Four gloved fingers pull this part of a texture gun straight back, and it takes the gun's air tube with it. The tube is 9.92 mm in diameter, with a 90° dimple on top for an M5 × 8 cone-point set screw whose end sits 3.8 mm above the axis. Measured back from the front bush's end, the dimple is at 9.5 mm and a return spring of 15.5 mm outside diameter begins at 17. A stop screw's head lies 14.5 to 18 mm left of the axis, its front corner adjustable from 19.4 to 31.9. It slides in a channel 8.2 mm high, centred on the axis's height, with walls from 15.5 to 18 mm left of the axis. Below, the trigger passes a slot 11.6 mm wide that starts at 0, and the grip's front runs from 33 back at 48 below the axis to 55 back at 96 below. It must stand a 300 N squeeze centred 68 mm below the axis, in wet and grit; 6,000 a year.

The curved finger bar, hub, lug and screw boss point in different directions, which suits investment casting. Phosphor bronze stands the wet and takes a tapped thread. Only the hub's bore and the M5 thread are machined.

The hub is 18 mm across, so the spring bears fully on its rear face. An 11 mm boss rises from it to give the set screw its thread. A lug reaches 17 mm to the left and overlaps the stop's head by 2.5 mm, allowing 2.4 to 14.9 mm of travel.

The bar is 11 mm wide, which leaves 0.3 mm a side in the slot and keeps the trigger from swinging. It slopes back with the grip, with scallops for the fingers.

The squeeze bends it most just below the hub: 300 N × 59 mm = 17.7 N·m. A 6 mm web behind the bar raises the section there to about 185 mm³, for 96 MPa.

The part in FreeCAD (millimetres):

```python
"""Trigger.

x runs back along the air tube's axis, with the front bush's end at x = 59; z is up and -y is left.
"""

import FreeCAD as App
import Part
from FreeCAD import Vector

M5 = 5
SET_SCREW = 8
SET_POINT = 1.25  # the flat on the set screw's 90 degree cone
TUBE_D = 10
TUBE_PLAY = 0.08
DIMPLE = 1.8
HUB_X, HUB_END, HUB_D, SET_BOSS_D = 61, 76, 18, 11
LUG_SIZE, LUG_REACH = (9, 7), 17
TRIGGER_WIDTH, WEB_WIDTH = 11, 6
FINGER_BAR = [(-6, 62, 73.5), (-14, 61.5, 73), (-22, 60.5, 72), (-30, 60.5, 72), (-37, 62.5, 74), (-44, 65, 76), (-53, 66.5, 78),
              (-59, 69.5, 80.5), (-65, 72.5, 82.5), (-73, 73.5, 85), (-79, 76, 87), (-85, 78.5, 89.5), (-92, 79, 92), (-98, 81.5, 94),
              (-104, 83.5, 95.5), (-108, 84, 95.5), (-112, 85, 94.5)]
WEB = [(67, -6), (75.5, -6), (75, -45), (77.5, -58), (72, -58), (67, -35)]
WEB_BEND = (75, 0, -45), 30
SET_X, DIMPLE_Z = (HUB_X + HUB_END) / 2, (TUBE_D - TUBE_PLAY) / 2 - DIMPLE
SET_TOP = DIMPLE_Z + SET_POINT / 2 + SET_SCREW


def trigger_casting():
    """Scalloped finger bar with a web behind it, hub, stop lug and set screw boss."""
    sections = []
    for z, front, rear in FINGER_BAR:
        middle = (front + rear) / 2
        half_width = min(TRIGGER_WIDTH, 0.97 * (rear - front)) / 2
        ellipse = Part.Ellipse(Vector(rear, 0, z), Vector(middle, half_width, z), Vector(middle, 0, z))
        sections.append(Part.Wire(ellipse.toShape()))
    finger_bar = Part.makeLoft(sections, True, False, False, 8)
    tip = min(finger_bar.Edges, key=lambda e: e.CenterOfMass.z)
    finger_bar = finger_bar.makeFillet(3.5, [tip])

    bend, bend_radius = WEB_BEND
    outline = Part.makePolygon([Vector(x, -WEB_WIDTH / 2, z) for x, z in WEB + WEB[:1]])
    web = Part.Face(outline).extrude(Vector(0, WEB_WIDTH, 0))
    bend_edge = min(web.Edges, key=lambda e: e.CenterOfMass.distanceToPoint(Vector(*bend)))
    web = web.makeFillet(bend_radius, [bend_edge])
    # the long edges down both sides of the web's back
    back_edges = [
        e
        for e in web.Edges
        if abs(e.CenterOfMass.y) > 1
        and HUB_END - 4 < e.CenterOfMass.x < HUB_END + 4
        and -55 < e.CenterOfMass.z < -10
    ]
    web = web.makeFillet(2, back_edges)

    hub = Part.makeCylinder(HUB_D / 2, HUB_END - HUB_X, Vector(HUB_X, 0, 0), Vector(1, 0, 0))

    # the lug that meets the stop screw
    lug = Part.makeBox(LUG_SIZE[0], LUG_REACH, LUG_SIZE[1], Vector(HUB_END - LUG_SIZE[0], -LUG_REACH, -LUG_SIZE[1] / 2))
    lug = lug.makeFillet(1, [e for e in lug.Edges if abs(e.tangentAt(e.FirstParameter).y) > 0.99])

    set_boss = Part.makeCylinder(SET_BOSS_D / 2, SET_TOP, Vector(SET_X, 0, 0))

    return finger_bar.fuse(web).fuse(hub).fuse(lug).fuse(set_boss).removeSplitter()


set_hole = Part.makeCylinder(M5 / 2, SET_TOP, Vector(SET_X, 0, 0))
tube_hole = Part.makeCylinder(TUBE_D / 2, HUB_END - HUB_X, Vector(HUB_X, 0, 0), Vector(1, 0, 0))

result = trigger_casting().cut(set_hole).cut(tube_hole).removeSplitter()
Part.show(result)
```
